- Screwed head of a single-acting lift cylinder. It guides the ram, keeps dirt out and ends the upward stroke.
- Datum: the barrel's top face; the barrel is 80 mm outside.
- Barrel thread: M68 × 2, 22 mm deep. The honed 63 mm bore begins 30 mm down.
- Ram: 50 mm nominal, hard chromed and ground to 49.94 mm, so it has 0.06 mm of play in a 50 mm bore. Its head floats sideways, so side load is small.
- The piston must stop 42 mm below the datum, with up to 29.6 kN behind it.
- The space above the piston is vented, so no oil pressure has to be held here.
- Wiper: 50 × 58 × 5 mm, pressed in from above.
- At the bottom of the stroke the lifted head comes down to 18 mm above the datum.
- The customer's workshop must be able to unscrew it for new seals; 500 a year.

No pressure seal is needed, so the gland can be its own bearing. Ductile iron runs well against chrome and is tough enough for a thread. I turn it from iron tube, with guide bore, spigot and thread in one chucking so that they share an axis.

The ram is guided over about 50 mm, as long as its own diameter. Threads centre poorly, so a spigot below the thread enters the honed bore by 12 mm with 0.03 mm of play. The spigot's end, 42 mm down, is the piston's stop. The stop force of 29.6 kN spreads over some 17 mm of M68 thread, about 8 MPa on its cylinder.

The flange is 14 mm high, which leaves 4 mm to the lowered head. It holds the wiper's seat and two 5 mm holes for a pin spanner, so no flats are milled.

The model, in FreeCAD:

```python
"""Gland."""

import FreeCAD as App
import Part
from FreeCAD import Vector

SIDES = (-1, 1)
DOWN = Vector(0, 0, -1)
UP = Vector(0, 0, 1)
PILOT_PLAY = 0.03
RELIEF_W, RELIEF = 3, 1.6  # thread reliefs, wide and deep
BARREL_D = 80
BARREL_BORE = 63
RAM_D = 50
GLAND_THREAD = 68
GLAND_THREAD_L = 22
GLAND_L = 42
GLAND_FLANGE = 14
WIPER_D = 58
WIPER_W = 5


bore, spigot, thread, r, seat = RAM_D / 2, (BARREL_BORE - PILOT_PLAY) / 2, GLAND_THREAD / 2, BARREL_D / 2 - 1, GLAND_FLANGE - WIPER_W

# the spigot centres it in the honed bore; seat for a wiper 50 x 58 x 5
outline = [(bore + 0.6, -GLAND_L), (spigot - 0.6, -GLAND_L), (spigot, 0.6 - GLAND_L), (spigot, -GLAND_THREAD_L), (thread - 1.5, -GLAND_THREAD_L),
           (thread, 1.5 - GLAND_THREAD_L), (thread, -RELIEF_W), (thread - RELIEF, -RELIEF_W), (thread - RELIEF, 0), (r, 0), (r, GLAND_FLANGE - 1), (r - 1, GLAND_FLANGE),
           (WIPER_D / 2, GLAND_FLANGE), (WIPER_D / 2, seat), (bore, seat), (bore, 0.6 - GLAND_L)]
points = [Vector(x, 0, z) for x, z in outline]
profile = Part.Face(Part.makePolygon(points + points[:1]))
p = profile.revolve(Vector(0, 0, 0), UP, 360)

holes = [Part.makeCylinder(5 / 2, 6, Vector(s * thread, 0, GLAND_FLANGE), DOWN) for s in SIDES]  # for the pin spanner
result = p.cut(holes)
Part.show(result)
```
